In the nose of a spray gun two airs, both at up to 0.7 bar, have to stay apart, and one of them must be spread evenly before it reaches two opposite horns. Take the nose's front face as datum. The nose has a 20 mm bore, 7 mm deep, for the atomising air. Around it is an open ring room, 23.4 to 32.2 mm in diameter, which fan air enters through a single 4 mm hole in its floor.

The nozzle passes through the middle: a 16.8 mm skirt with an O-ring of 1.5 mm cord on a 14.6 mm groove floor, between 0.3 mm ahead of the datum and 1.7 behind. The nozzle's head begins 2.7 mm ahead and must not be touched. A cap ring of 35 mm bore surrounds the space. The part must stay in the nose when the nozzle is changed, and stand solvent vapour. We use 1,500 a year.

I turn this ring from acetal, which can be pressed into a thin aluminium nose without marking it. A spigot of 20.08 mm, 4 mm long, grips the 20 mm bore and stays there when the nozzle is pulled.

The hole is 17 mm, which leaves 1.2 mm for the 1.5 mm cord: 20 percent squeeze. A ramp to 17.8 mm in front lets the O-ring slide in uncut.

To spread the fan air, a 33 mm flange covers the ring room at 0.8 mm. The air has to turn and leave all round the rim, so the jet from the single hole doesn't reach one horn directly. The gap is π × 32.2 × 0.8 = 81 mm², wide enough not to throttle a supply from a 12.6 mm² hole. The flange is 1.5 mm thick and ends 2.3 mm ahead of the datum, 0.4 clear of the nozzle's head. Acetal creeps, so the grip needs a test after ageing.

CAD program (CadQuery, mm):

```python
"""Separator ring."""

import cadquery as cq

LEAD = 0.6  # taper at the spigot's end: its length, and also its change of diameter
SEAL_LEAD, SEAL_RAMP = 1, 0.8  # ramp that an O-ring passes: length, and change of diameter
ANNULUS_D = 20
SEPARATOR_D, SEPARATOR_HOLE, SEPARATOR_SPIGOT, SEPARATOR_PRESS = 23, 17, 4, 0.08
BAFFLE_D, BAFFLE_T, BAFFLE_GAP = 33, 1.5, 0.8  # covers the fan air's ring room; the air leaves all round its rim, so both horns blow alike
SEPARATOR_T = BAFFLE_GAP + BAFFLE_T
SEPARATOR_SPIGOT_D = ANNULUS_D + SEPARATOR_PRESS
SEPARATOR_OUTSIDE = [
    (-SEPARATOR_T, BAFFLE_D), (-BAFFLE_GAP, BAFFLE_D), (-BAFFLE_GAP, SEPARATOR_D), (0, SEPARATOR_D), (0, SEPARATOR_SPIGOT_D),
    (SEPARATOR_SPIGOT - LEAD, SEPARATOR_SPIGOT_D), (SEPARATOR_SPIGOT, SEPARATOR_SPIGOT_D - LEAD)]
SEPARATOR_INSIDE = [(SEPARATOR_SPIGOT, SEPARATOR_HOLE), (SEAL_LEAD - SEPARATOR_T, SEPARATOR_HOLE), (-SEPARATOR_T, SEPARATOR_HOLE + SEAL_RAMP)]


def section(points):
    """Half section of a turned shape, from (x, diameter)."""
    return cq.Workplane("XY").polyline([(x, d / 2) for x, d in points]).close()


separator = section(SEPARATOR_OUTSIDE + SEPARATOR_INSIDE).revolve(360, (0, 0, 0), (1, 0, 0))

result = separator
```
